Standing axle for a 200 mm hub-motor wheel, held at one end only. z runs along it from the tyre's middle, inboard positive, mm.

- Bearing 15 x 32 x 9 at z −27 to −18. Bearing 20 x 42 x 12 at 25 to 37, with a wave washer, 20.2 x 26, in 0.8 of room before it. Both inner rings must slide on by hand.
- Motor core: bore 17 with a 5 mm keyway, z −12 to 12.
- Leg: 16 mm bore with a 5 mm keyway, z 47 to 63. Beyond it there is room up to z 90.
- The motor's 4.5 mm lead must get from between core and inboard bearing to the inboard end.

Worst load: 440 N upward at z 0, with 350 N sideways at the tyre's tread, and 15 N m of motor torque. Mud and water. We build 80 a year.

Everything meets at the leg's face. There the axle sees 440 N x 47 mm + 350 N x 100 mm = 56 N m. A 16 mm section with a 7 mm bore, less its keyseat, has about 280 mm³, so the stress is about 200 MPa. C45 bar of this thickness yields at about 305 MPa, so I turn the axle from C45 bar and nickel it against rust.

The diameters step up from 15 to 17 to a 26 mm collar, then down to 20 and 16, so each piece slides on from its own end. The collar stops at z 24.2 and backs the wave washer. Bearing seats are 0.02 mm under size, for hand fitting. The step from 20 to 16 bears on the leg, and an M14 x 1.5 thread takes the nut that clamps it.

The inner corner of that step has a 0.5 mm radius. The keyseat starts 1.5 mm further in, so the full ring of 387 mm³ sees 145 MPa at the corner, but with only the 0.2 mm radius that a turning tool leaves, the notch would raise this about 2.5 times, to 360 MPa. That is past yield, and repeated loads could crack the axle there. The 0.5 mm radius lowers the factor to about 2.1 and the peak to about 300 MPa, just under yield. I ask the leg's designer for a 0.7 mm chamfer on the wheel side of the bore, without which the step can't seat. That leaves a ring 1 mm wide to bear on the leg.

Two milled keyseats, 3 mm deep, carry the torque. The lead leaves through a 5.5 mm hole, drilled aslant through the collar, where the section is thickest, into the 7 mm bore.

CAD program (CadQuery, mm):

```python
"""Axle."""

import math
import cadquery as cq

KEY = 5
KEY_L = 12
KEY_SUNK = 3
KEYED_D = 16
LEG_IN = 62
LEG_T = 16
WHEEL_OFFSET = 15
MAGNET_HALF = 12
HUB_BEARING, HUB_BEARING_Z = (15, 32, 9), -27  # 6002
COVER_BEARING, COVER_BEARING_Z = (20, 42, 12), 25  # 6004
HUB_WAVE_ROOM = 0.8
AXLE_SHOULDER = COVER_BEARING_Z - HUB_WAVE_ROOM
SLIDING = 0.02  # sliding rings sit in G7 and on g6
STATOR_BORE = 17
AXLE_BORE = 7
OUTLET_D = 5.5
OUTLET_Z = 28
OUTLET_ANGLE = 50
LEG_FACE = LEG_IN - WHEEL_OFFSET  # along the axle from the middle of the tyre
AXLE_FILLET = 0.5  # in the corner of the step that bears on the leg, whose bore needs a 0.7 chamfer to clear it
AXLE_END, AXLE_KEY_Z = LEG_FACE + LEG_T + 11, LEG_FACE + LEG_T / 2 - 0.5
AXLE_M = 14
AXLE_RELIEF = (11.5, LEG_FACE + LEG_T - 1, LEG_FACE + LEG_T + 2)
AXLE = [(0, HUB_BEARING_Z), (HUB_BEARING[0] - SLIDING, HUB_BEARING_Z, 0.5), (HUB_BEARING[0] - SLIDING, -18), (STATOR_BORE - 0.02, -18, 0.3), (STATOR_BORE - 0.02, MAGNET_HALF), (26, MAGNET_HALF, 0.3), (26, AXLE_SHOULDER, 0.3),
        (COVER_BEARING[0] - SLIDING, AXLE_SHOULDER), (COVER_BEARING[0] - SLIDING, LEG_FACE, 0.3), (KEYED_D - 0.02, LEG_FACE), (KEYED_D - 0.02, AXLE_RELIEF[1], 0.3), AXLE_RELIEF[:2],
        AXLE_RELIEF[::2], (AXLE_M, AXLE_RELIEF[2]), (AXLE_M, AXLE_END, 1.2), (AXLE_BORE, AXLE_END), (AXLE_BORE, OUTLET_Z - 4), (0, OUTLET_Z - 6)]


def corners_of(profile):
    """The (radius, z) corners of a half section, with its chamfers."""
    plain, out = [cq.Vector(p[0] / 2, p[1]) for p in profile], []
    for k, (p, here) in enumerate(zip(profile, plain)):
        ends = (plain[k - 1], plain[(k + 1) % len(plain)])
        out += [here + (end - here).normalized() * p[2] for end in ends] if len(p) > 2 else [here]
    return [(p.x, p.y) for p in out]


def keyseat(d, z, length=KEY_L):
    return (
        cq.Workplane("YZ")
        .workplane(offset=d / 2 - KEY_SUNK)
        .center(0, z)
        .slot2D(length, KEY, 90)
        .extrude(KEY)
    )


def make_axle():
    angle = math.radians(OUTLET_ANGLE)
    outlet = cq.Solid.makeCylinder(
        OUTLET_D / 2, 20, cq.Vector(0, 0, OUTLET_Z), cq.Vector(math.sin(angle), 0, -math.cos(angle))
    )
    step = cq.selectors.BoxSelector(
        (-KEYED_D / 2 - 0.5, -KEYED_D / 2 - 0.5, LEG_FACE - 0.1),
        (KEYED_D / 2 + 0.5, KEYED_D / 2 + 0.5, LEG_FACE + 0.1),
        boundingbox=True,
    )
    return (
        cq.Workplane("XZ")
        .polyline(corners_of(AXLE))
        .close()
        .revolve(360, (0, 0, 0), (0, 1, 0))
        .edges(step)
        .fillet(AXLE_FILLET)
        .cut(keyseat(STATOR_BORE, 0))
        .cut(keyseat(KEYED_D, AXLE_KEY_Z))
        .cut(cq.Workplane(obj=outlet))
    )


result = make_axle()
```
